- Insulating body of an outdoor current transformer on the side outlet of a 24 kV breaker pole.
- Datum: the outlet's level axis; depths count from the pole's axis.
- Outlet: a resin sleeve of 50 mm diameter round the live conductor, from a shoulder at 130 to 225. A cap closes the transformer at 226; a nut presses it home. Shoulder and cap are 76 mm across. No rain may enter the bore.
- Inside: a wound ring core, 66 mm inside, 120 mm outside and 66 mm long, centred at 178.
- Its cable, 8.5 mm thick and earthed, leaves downward at 178. The earthed box's roof is 269 mm below the axis, and its front wall at 125.
- The pole's sheds reach out to 102.
- From live metal to where the cable emerges: 480 mm over the surface, 220 mm through air.
- 125 kV impulse; rain, sun, -40 to +40 °C.
- 1,800 a year.

Core and cable must end up in solid insulation, so the body is cast round them in epoxy, by pressure gelation. At 1,800 a year a mould pays. It parts across the ring's axis, and a slide at the cable's exit holds the cable in the middle.

The ring is 164 mm across and 96 mm long, which fills the space between shoulder and cap. Outside the winding lie 22 mm of resin, and 15 mm at each face. The bore of 50.5 mm slips over the sleeve. Each face has a groove 2.3 mm deep for an O-ring of 58 x 3 mm; squeezed by 0.7 mm, the two keep rain out of the bore.

With no draft over the 48 mm from the mould's parting to each face, the casting would bind on the bore's cores. So the bore and the outside of the ring lean by half a degree: the bore widens from 50.5 mm in the middle to 51.3 at the faces, and the outside narrows from 164 to 163.2.

An earthed cable can't leave straight from the ring, so a shedded lead encloses it down to 284 mm below the axis, past the edge of the roof. With its 202 mm outside the ring, fifteen sheds as thin as paper would give 202 + 2 x 243 = 688 mm of surface. Their sloping faces take off some 55 mm and the rounded corners some 30, which leaves about 600 mm against the 480 needed. The largest shed has a radius of 50 mm and stays 26 mm off those of the pole.

CAD program (build123d, mm):

```python
"""Transformer body. The ring lies about z, the outlet's axis, which points away from the pole; its shedded lead runs toward -y, which is down. The origin is the ring's middle, 178 from the pole's axis."""

from math import acos, sin, tan
from build123d import *

ZERO = (0, 0)
SIDES = (-1, 1)
SLEEVE_R = 25
CT_D, CT_BACK, CT_FACE = 164, 130, 226
DRAFT = 0.0087  # half a degree, from the mould's parting in the ring's middle to both faces
CORE_R = (36, 57)
CORE_W = 60
WINDING_T = 3
CT_SEAL_BORE = 58
CT_SEAL_CORD = 3
CT_SEAL_DEPTH = 2.3
LEAD_L, LEAD_R, CT_CABLE_D, LEAD_SHED_Z, LEAD_SHED_PITCH = 284, 13, 8.5, 93, 13
LEAD_SHED_R = (50, 44, 44, 32, 31, 25, 31, 25, 27, 31, 31, 25, 31, 25, 19)


def outline(points):
    """A face through corners (u, v) or (u, v, radius)."""
    runs = []
    for before, corner, after in zip([points[-1], *points], points, [*points[1:], points[0]]):
        here = Vector(corner[:2])
        if len(corner) == 2:
            runs.append([here])
            continue
        a, b = ((Vector(p[:2]) - here).normalized() for p in (before, after))
        half, radius = acos(a.dot(b)) / 2, corner[2]
        runs.append([here + a * (radius / tan(half)), here + (a + b).normalized() * (radius / sin(half) - radius), here + b * (radius / tan(half))])
    edges = []
    for run, following in zip(runs, [*runs[1:], runs[0]]):
        if len(run) == 3:
            edges.append(Edge.make_three_point_arc(*run))
        if (following[0] - run[-1]).length > 1e-6:
            edges.append(Edge.make_line(run[-1], following[0]))
    face = Face(Wire(edges))
    return face if face.normal_at().Z > 0 else -face


def lathe(points):
    """A half section (radius, z) to revolve about Z."""
    return Plane.XZ * outline(points)


def shed(core, radius, z, under=3, over=7, lip=2):
    """Corners of one shed in a half section that runs upward."""
    return [(core, z - under, lip), (radius, z - lip / 2, 0.4 * lip), (radius, z + lip / 2, 0.4 * lip), (core, z + over, lip)]


def face_groove(bore, cord, z, depth):
    """Corners of the groove for an O-ring in the flat face at z of a half section, from the inside outward."""
    middle, half = (bore + cord) / 2, 0.7 * cord
    return [(middle - half, z), (middle - half + 0.2, z + depth), (middle + half - 0.2, z + depth), (middle + half, z)]


def drill(plane, d, depth, *places):
    """Holes in the piece that is being built, from a plane along its normal (against it, if the depth is negative)."""
    with BuildSketch(plane) as holes:
        with Locations(*(places or [ZERO])):
            Circle(d / 2)
    extrude(holes.sketch, depth, mode=Mode.SUBTRACT)


def core_section(grow):
    half, corner = CORE_W / 2 + grow, (grow,) if grow else ()
    return lathe([(r, z, *corner) for r, z in ((CORE_R[0] - grow, -half), (CORE_R[1] + grow, -half), (CORE_R[1] + grow, half), (CORE_R[0] - grow, half))])


half, bore = (CT_FACE - CT_BACK) / 2, SLEEVE_R + 0.25
lean = DRAFT * half
sheds = [p for k, r in reversed(list(enumerate(LEAD_SHED_R))) for p in shed(max(LEAD_R, r - 22), r, -LEAD_SHED_Z - k * LEAD_SHED_PITCH, under=2, over=4.5)]
back, front = (face_groove(CT_SEAL_BORE, CT_SEAL_CORD, s * half, -s * CT_SEAL_DEPTH) for s in SIDES)
with BuildPart() as body:
    revolve(lathe([(bore, 0), (bore + lean, -half), *back, (CT_D / 2 - lean, -half, 6), (CT_D / 2, 0), (CT_D / 2 - lean, half, 4), *reversed(front), (bore + lean, half)]))
    revolve(outline([(0, -LEAD_L), (LEAD_R, -LEAD_L, 2), *sheds, (sheds[-1][0], -70), (0, -70)]), Axis.Y)
    revolve(core_section(WINDING_T), mode=Mode.SUBTRACT)
    drill(Plane.XZ.offset(CORE_R[1]), CT_CABLE_D, LEAD_L)

result = body.part
```
